Three equal cranks carry a shaker's table round a 25.4 mm circle without letting it spin. This plate joins them to the column that holds the platform.

From the plate's centre, the crank studs stand at 130 mm radius, 120° apart. Each enters from below in a ball bearing, 25 × 52 × 20.6 mm. The load turns round the outer ring, which must not creep. A flat 3 mm retainer underneath clamps the outer rings, with two M5 screws per bearing, 35 mm from its axis. The spacing must match that of the lower bearing plate, which is steel, or the cranks bind.

On top stands a central column, 90 mm outside and 80 mm inside, held by four M8 bolts on a 71.4 mm circle. There is 65 mm of height between the crank shoulders and the insulation above.

At 500 rpm a 34 kg load pulls 1,180 N sideways, 200 mm above the bearings. The platform, its clamps, carrier and column, 10.5 kg in all, pull another 370 N at 140 mm: (1,180 × 200 + 370 × 140) / 195 = 1,480 N up or down at a crank. The plate may warm by 35 °C. Annual need: 300.

The plate is S235 steel, because the lower one is steel. In 6061-T6 it would weigh only 3.1 kg, but when both plates warm by 35 °C, its seats would move 11 × 10⁻⁶ × 130 × 35 = 0.05 mm further out than the lower ones, and the cranks would bind. Against rust it is zinc-plated before the seats are bored.

The table's own mass has to be counterbalanced, so three slots, 120 × 40 mm, bring the plate from 9.0 down to 6.4 kg. They leave arms 45 mm wide, in which the bending stress is 1,480 × 59 / (45 × 25² / 6) = 19 N/mm², little for this steel. With a stainless steel column, for which the reason follows, the table is still 4 kg heavier than in aluminium, or 4 × 34.8 m/s² = 140 N of pull at 500 rpm. The counterweights' designer is asked to make the three weights 22.5 mm thick instead of 20 mm. Each millimetre of a weight balances 6.8 kg·mm, so they add 3 × 2.5 × 6.8 = 51 kg·mm, which is the 4 × 12.7 needed. They still pass 2 mm above the lower plate's bolts.

The outline is a triangle with 38 mm lobes, which leaves 12 mm of metal round each seat. It is cut from 25 mm plate, and all three seats are bored in one set-up so that their spacing matches the lower plate's. As both are steel, it goes on matching when they warm together. If this plate alone warms by 35 °C, its seats move 12 × 10⁻⁶ × 130 × 35 = 0.05 mm, and an aluminium column brings it more warmth than the lower one gets, from a chamber at up to 60 °C. The column's designer is therefore asked to change it to stainless steel, which conducts a tenth as much and adds 0.7 kg. The difference that remains must be measured on the first machine: each 10 °C between the plates shifts the seats by 0.016 mm.

The seats are 51.98 mm for 52 mm rings, and are bored to N6, 51.967 to 51.986 mm. A ring may be 0.013 mm smaller, and the loosest pair still grips, by 0.001 mm. Plate and rings are both steel, so the fit stays the same when they warm together; in aluminium, 35 °C would loosen it by 11 × 10⁻⁶ × 52 × 35 = 0.02 mm.

They are 20.4 mm deep, so each ring stands 0.2 mm proud and the retainer really clamps it. Above the ring, a 4.6 mm lip round a 44 mm hole carries the load. With 170 N of weight added, its shear is 1,650 / (π × 52 × 4.6) = 2.2 N/mm².

The model, in CadQuery:

```python
"""Orbit plate, drawn upside down: the face at z = 0 is its underside in use, where the cranks enter."""

from math import cos, radians, sin
import cadquery as cq


def circle(count, r, start=0):
    return [(r * cos(a), r * sin(a)) for a in (radians(start + 360 * k / count) for k in range(count))]


CRANK_R = 130
CRANKS = circle(3, CRANK_R, -90)
PLATE_T = 25
BEARING_W = 20.6
SEAT_BORE = 44
ORBIT_SEAT_D = 51.98  # N6, in steel like the lower plate, so that both warm alike
RING_PROUD = 0.2  # the outer rings stand out of their seats, so that the retainers clamp them
SEAT_DEEP = BEARING_W - RING_PROUD
RETAINER_HOLES = [(x + u, y + v) for a in (10, 170) for (x, y), (u, v) in zip(CRANKS, circle(3, 35, a))]  # one each side of a bearing
COLUMN_BOLTS = circle(4, 35.7, 45)
SLOT_R, SLOT = 72, (120, 40)  # one slot along each side saves weight


def bearing_seats(plate, d):
    """Three seats in the face at z = 0, with the tapped holes of their retainer."""
    return (
        plate
        .pushPoints(CRANKS).cboreHole(SEAT_BORE, d, SEAT_DEEP)
        .pushPoints(RETAINER_HOLES).hole(5)
    )


def three_lobes(r, t):
    return cq.Workplane("XY").polyline(CRANKS).close().offset2D(r).extrude(t)


plate = three_lobes(38, -PLATE_T)
plate = bearing_seats(plate, ORBIT_SEAT_D)
plate = plate.polarArray(SLOT_R, 90, 360, 3).slot2D(*SLOT, 90).cutBlind(-PLATE_T)
result = plate.pushPoints(COLUMN_BOLTS).hole(8)
```
